Please design the plate that carries the cross stage of a gantry microscope on the bridge's two beams.

Take the middle of the stage's underside as datum, with x along the stage.

- Stage: 1220 mm long, 152 wide. Its M6 screws stand at x ±105, ±315 and ±525, y ±43, and reach 10.5 mm below its underside. Two 5 mm dowels at x ±560, y 0 locate it, with 8 mm of each below the stage.
- Beams: they cover y 33 to 109 on each side and run past both ends of the stage. Their slots take M6 nuts along y ±52 and ±90.

The stage is lined up on the plate after the plate is on the bridge, and its rails follow the plate's surface. It moves 30 kg over 914 mm with a rated 565 N. The 15 kg head hangs 224 mm in front of the middle. Quantity: 12 a year.

The stage's rails can be no straighter than what they are bolted to, so the plate is milled from 6061-T6 and faced on both sides, then anodised. At 1220 mm it supports the stage over its whole length, end plates included.

Facing alone doesn't keep it straight on the bridge. Over the 1140 mm between its end screws, 48 x 69,000 x 31,400 x 0.5 / 1140³ = 35 N bends it by 0.5 mm, so its screws pull it to the shape of the beams. Before the stage goes on, it must be shimmed at these screws until its top is true to a straightedge.

It is 12 mm thick. The stage's screws reach down 10.5 mm, and at y ±43 they stand right over the beams. In a 10 mm plate their ends would press on the beams; here they stop 1.5 mm short.

The width is 218 mm, to reach the outer slots. The inner ones, at y ±52, lie under the stage. Twelve M6 screws at y ±90, 228 mm apart, stay in reach beside it when its bellows are off, as their counterbores begin 8.5 mm from its edge. The heads are sunk 6.5 mm and don't stand out.

The dowels are pressed into 4.98 mm holes 1120 mm apart. The overhanging head adds 15 x 9.81 x 0.224 = 33 N m, which the two screw rows, 180 mm apart, take as 183 N.

CAD program (OpenSCAD, mm):

```openscad
// X plate.

$fn = 96;
eps = 0.01;

function about(half, middle = 0) = [middle - half, middle + half];
function row(first, pitch, count) = [for (k = [0 : count - 1]) first + k * pitch];
function spread(pitch, count) = row(-pitch * (count - 1) / 2, pitch, count);

CLEAR = 6.6;
COUNTERBORE = 11;
DOWEL_TIGHT = 4.98;
BASE_L = 1180;
END_T = 20;
STAGE_END = BASE_L / 2 + END_T;
BASE_SCREWS = [spread(210, 6), about(43)];
BASE_DOWELS = [about(560), [0]];
PLATE_T = 12;
SINK = 6.5;
BEAM_W = 76;
BEAM_Y = 71;
BRIDGE_W = 2 * BEAM_Y + BEAM_W;
OUTER_SLOTS = about(BEAM_Y + BEAM_W / 4);
X_PLATE_NUTS = spread(228, 6);

// Every point with one of these x and y.
module grid(xs, ys) {
    for (x = xs, y = ys)
        translate([x, y, 0])
            children();
}

// A hole down from the top face.
module hole(d, depth) {
    translate([0, 0, -depth])
        cylinder(d = d, h = depth + eps);
}

// Clearance hole for a cap screw whose head bears `sink` under the face.
module counterbore(depth, sink) {
    hole(CLEAR, depth);
    hole(COUNTERBORE, sink);
}

module x_plate() {
    difference() {
        translate([-STAGE_END, -BRIDGE_W / 2, -PLATE_T])
            cube([2 * STAGE_END, BRIDGE_W, PLATE_T]);
        grid(BASE_SCREWS[0], BASE_SCREWS[1])
            hole(6, PLATE_T + eps);
        grid(BASE_DOWELS[0], BASE_DOWELS[1])
            hole(DOWEL_TIGHT, PLATE_T + eps);
        grid(X_PLATE_NUTS, OUTER_SLOTS)
            counterbore(PLATE_T + eps, SINK);
    }
}

x_plate();
```
